- Top cover of a folding drone's body; sheds rain and sun from the lid below. 120 a year.
- Datum: body centre, floor under the skids; y lengthwise, z up.
- It sits over a shell with a flat top at z = 423 and a dome to z = 440. The shell's nose and tail faces are at y = ±175 at z = 371 and lean in 3°.
- Four M3 screws enter these faces, at x = ±26, z = 400, nose and tail.
- A status lamp behind the nose face, at x = 0, z = 400, must be seen.
- Folded propeller blades lie at z = 479, 182 mm from the centre at the nose and 200 mm at the sides.
- An antenna mast's foot stands 154 mm out on one front diagonal, up to z = 436. Stay below z = 495.
- Loads: rotor wash and handling. Outdoors, -10 to 40 °C.

For 120 large, light covers a year I vacuum form 2 mm ASA, which stands sunlight, on a single-sided tool, and rout the edge afterwards. Forming asks for draft and rounded creases: the nose and tail lean in 3° and the outer edges have a 4 mm radius. The valleys where the spine meets the shoulders have 2 mm outside and 4 mm inside, as the two forms, rounded singly and simply joined, would meet there with no radius at all.

The shape is a raised spine on lower shoulders, all in flat facets, whose creases stiffen the thin sheet. The ridge is at z = 485, well over the dome. On the diagonals the shoulders stay 151.5 mm from the centre, inside the mast's foot. Their crown slopes down to the tail, hidden under the spine's roof; a level one would let the shoulders break through there by about 6 mm, and make one more valley.

The eaves end at z = 423. Only at nose and tail does a tongue reach down, to z = 386, to take the screws. It stands 0.5 mm off the shell, as two formed parts never match exactly. The screw holes are upright slots, 4.4 x 10 mm, so the cover can settle in height. A 23 x 12 mm window leaves the lamp in view; the same cut goes through the tail.

CAD program (CadQuery, mm):

```python
"""Canopy."""

import math
import cadquery as cq

ARM_Z = 392  # arm axes above the floor
SOCKET_H = 42
BAY_Z0 = ARM_Z - SOCKET_H / 2
SHELL_T, SHELL_DRAFT, SHELL_EDGE = 2, 3, 4
VALLEY_R = 2  # outside; the inner skin's is larger by the sheet's thickness
SKIRT_PLAN = (124, 175, 149)
EAVE_Z, TONGUE, TONGUE_R = 423, [(28, 386), (42, 408), (80, 423)], 6
RIDGE_Z, NOSE_TOP, SPINE_TOP, SPINE_W = 485, 465, 41, 57
CANOPY_SCREW_X = 26
CANOPY_SCREW_Z = 400
NOSE_WINDOW, NOSE_SLOT = (23, 12), (4.4, 10)


def tan(angle):
    return math.tan(math.radians(angle))


def polar(r, angle):
    return r * math.cos(math.radians(angle)), r * math.sin(math.radians(angle))


def facet(a, b, c):
    """The plane through three points, facing away from the body's centre line at z = 371."""
    a, b, c = cq.Vector(*a), cq.Vector(*b), cq.Vector(*c)
    normal = (b - a).cross(c - a).normalized()
    return a, normal if normal.dot(a - cq.Vector(0, 0, BAY_Z0)) > 0 else normal * -1


def wall(angle, distance, z, lean=SHELL_DRAFT):
    """An upright facet that faces along angle and leans in."""
    return cq.Vector(*polar(distance, angle), z), cq.Vector(*polar(1, angle), tan(lean)).normalized()


def faceted(facets, inset, floor, edge=SHELL_EDGE):
    """The solid inside the facets and their mirror images, with rounded creases."""
    body = cq.Workplane(origin=(0, 0, floor)).box(400, 500, 250, centered=(True, True, False))
    for point, normal in facets:
        for side in (1, -1) if abs(normal.x) > 1e-6 else (1,):
            p, n = cq.Vector(side * point.x, point.y, point.z), cq.Vector(side * normal.x, normal.y, normal.z)
            outside = cq.Workplane(cq.Plane(origin=p - n * inset, normal=n)).rect(2000, 2000).extrude(1000)
            body = body.cut(outside)
    return body.edges().filter(lambda e: e.Center().z > floor + 0.01).fillet(edge - inset)


CANOPY_OUT = SHELL_T + 0.5  # room for the scatter of two formed shells
NOSE = SKIRT_PLAN[1] + CANOPY_OUT
SHOULDER_Z, TAIL_BREAK, TAIL_Z, SPINE_BEVEL, BROW = 463, (116, 469), 430, 6.5, (20, 8)
ROOF_LINE = [(-NOSE, NOSE_TOP), (0, RIDGE_Z), TAIL_BREAK, (NOSE, TAIL_Z)]
SPINE = [wall(-90, NOSE, BAY_Z0), wall(90, NOSE, BAY_Z0), wall(0, SPINE_W, RIDGE_Z - SPINE_BEVEL, 4), wall(-45, 158, EAVE_Z), wall(45, 158, EAVE_Z),
         *[facet((0, *a), (0, *b), (SPINE_TOP, *a)) for a, b in zip(ROOF_LINE, ROOF_LINE[1:])],
         *[facet((SPINE_TOP, *a), (SPINE_TOP, *b), (SPINE_W, a[0], a[1] - SPINE_BEVEL)) for a, b in zip(ROOF_LINE, ROOF_LINE[1:])],
         facet((0, BROW[0] - NOSE, NOSE_TOP + 2), (0, -NOSE, NOSE_TOP - BROW[1]), (SPINE_TOP, -NOSE, NOSE_TOP - BROW[1]))]
SHOULDERS = [wall(0, 127, EAVE_Z), wall(-45, 151.5, EAVE_Z), wall(45, 151.5, EAVE_Z), wall(-90, 168, EAVE_Z), wall(90, 165, EAVE_Z),
             facet((58, 0, SHOULDER_Z), (58, 60, SHOULDER_Z), (127, 0, 438)),
             facet((58, 0, SHOULDER_Z), (127, -76, 438), (80, -135, 433)),
             facet((58, 62, SHOULDER_Z), (127, 80, 438), (80, 135, 433)),
             facet((0, 62, SHOULDER_Z + 4), (40, 62, SHOULDER_Z + 4), (0, 164, 436))]  # the last is their crown, under the spine's roof
CANOPY_EDGE = [(-x, z) for x, z in TONGUE[::-1]] + TONGUE


def canopy_form(inset, floor):
    """Spine and shoulders in one, with rounded valleys where the two meet."""
    spine, shoulders = [faceted(facets, inset, floor) for facets in (SPINE, SHOULDERS)]

    def is_valley(e):
        middle = cq.Vertex.makeVertex(*e.positionAt(0.5).toTuple())
        return e.Center().z > floor + 0.01 and all(form.val().distance(middle) < 0.001 for form in (spine, shoulders))

    return spine.union(shoulders).edges().filter(is_valley).fillet(VALLEY_R + inset)


def canopy_trim():
    """What is cut away under the eaves and tongues, seen from the nose."""
    floor = TONGUE[0][1]
    points = [(-140, EAVE_Z), (-140, floor - 20), (140, floor - 20), (140, EAVE_Z), *CANOPY_EDGE[::-1]]
    return (
        cq.Sketch()
        .polygon([*points, points[0]])
        .vertices(cq.selectors.BoxSelector((-139, floor + 1, -1), (139, EAVE_Z + 1, 1)))
        .fillet(TONGUE_R)
        .reset()
    )


def make_canopy():
    floor = TONGUE[0][1]
    trim = cq.Workplane("XZ").placeSketch(canopy_trim()).extrude(200, both=True)
    slots = (
        cq.Workplane("XZ")
        .pushPoints([(x, CANOPY_SCREW_Z) for x in (-CANOPY_SCREW_X, CANOPY_SCREW_X)])
        .slot2D(NOSE_SLOT[1], NOSE_SLOT[0], 90)
        .extrude(200, both=True)
    )
    window = cq.Workplane("XZ").center(0, CANOPY_SCREW_Z).slot2D(*NOSE_WINDOW).extrude(200, both=True)
    return (
        canopy_form(0, floor - 4)
        .cut(canopy_form(SHELL_T, floor - 6))
        .cut(trim)
        .cut(slots)
        .cut(window)
    )


result = make_canopy()
```
